On a hardness tester's 20 : 1 lever, the uppermost of three stacked weights adds 490 N at the indenter, so it must weigh 2.50 kg together with two cross pins, each 6 mm across and 24 mm long. It stands on a 90 mm disc whose top carries a centring cone, 70 mm narrowing to 66 mm over 2 mm, and a 12 mm hanger rod runs up through it, which must not touch when the weight is parked up to 1 mm off centre. For parking, the pins' axes lie 35.8 mm above the underside and their ends 56 mm from the middle, resting on two fork arms 97 mm apart inside; there is 58 mm of height, and 1,000 are needed yearly for dusty workshops.

Mass decides everything here, so the weight is a plain steel disc turned from bar, which holds its volume closely, and is blackened against rust.

A diameter of 90 mm matches the disc below and leaves 3.5 mm to each fork arm. The height then follows from the mass: 51.5 mm, plus a 2 mm cone on top, makes 2.49 kg, and the pins bring it to 2.50 kg. The total of 53.5 mm fits under the 58 mm limit.

A conical recess underneath, 2.2 mm deep, drops over the lower weight's cone with 0.2 mm to spare, so the stack centres itself each time it closes.

The 15 mm bore leaves 1.5 mm round the rod, more than the 1 mm that parking may need. The pin holes are reamed 13 mm deep for a press fit, which leaves 11 mm of each pin outside.

The model, in OpenSCAD:

```openscad
// Top weight.

$fn = 192;
eps = 0.01;

FLOAT = 0.2;
TIGHT = 0.03;  // interference of pins from 4 to 8, twice the tolerance of their reamed holes

// the hanger rod sinks through a parked weight without touching it
WEIGHT_D = 90;
WEIGHT_BORE = 15;
NEST_D = 66;
NEST_H = 2;

MIDDLE_H = 41.2;
TOP_H = 51.5;
MIDDLE_Z = 348;
TOP_Z = MIDDLE_Z + MIDDLE_H;
WEIGHT_PIN_D = 6;
WEIGHT_PIN_X = 32;
KNOB_Z = 401;
LOBE_R = 13;
LOBE_LIFT = 7;
FORK_PIN_D = 6;
FORK_GAP = 1;
FORK_RISE = LOBE_R + LOBE_LIFT + FORK_PIN_D / 2;
TOP_PIN_Z = KNOB_Z + FORK_RISE + FORK_GAP - TOP_Z;
SIDES = [1, -1];
EDGE_R = 1;

function arc(centre, r, from, to, steps = 16) =
    [for (i = [0:steps])
        let (a = from + (to - from) * i / steps)
        centre + r * [cos(a), sin(a)]];

// Up from the origin, which lies on the face it opens.
module drill(d, depth) {
    translate([0, 0, -eps])
        cylinder(d = d, h = depth + eps);
}

// A blind reamed socket; the drill goes a little further.
module ream(d, depth, lead_in = FLOAT) {
    drill(d, depth);
    drill(round((d - FLOAT) * 10) / 10, depth + 1);
    translate([0, 0, -eps])
        cylinder(r1 = d / 2 + lead_in + eps, r2 = d / 2 - lead_in, h = 2 * lead_in + eps);
}

// A disc with a cone on top, shaped like the weight below; nothing stands on this one's cone.
module weight_blank(height) {
    rotate_extrude()
        polygon(concat(
            [[0, 0]],
            arc([WEIGHT_D / 2 - EDGE_R, EDGE_R], EDGE_R, -90, 0),
            arc([WEIGHT_D / 2 - EDGE_R, height - EDGE_R], EDGE_R, 0, 90),
            [
                [NEST_D / 2 + NEST_H, height],
                [NEST_D / 2, height + NEST_H],
                [0, height + NEST_H]
            ]
        ));
}

// The recess that sits on the cone of the weight below.
module nest() {
    translate([0, 0, -eps])
        cylinder(r1 = NEST_D / 2 + NEST_H + FLOAT + eps, r2 = NEST_D / 2, h = NEST_H + FLOAT + eps);
}

module weight(height, pin_z) {
    difference() {
        weight_blank(height);
        nest();
        drill(WEIGHT_BORE, height + NEST_H + eps);
        for (s = SIDES)
            translate([s * WEIGHT_D / 2, 0, pin_z])
                rotate([0, -s * 90, 0])
                    ream(WEIGHT_PIN_D - TIGHT, WEIGHT_D / 2 - WEIGHT_PIN_X);
    }
}

weight(TOP_H, TOP_PIN_Z);
```
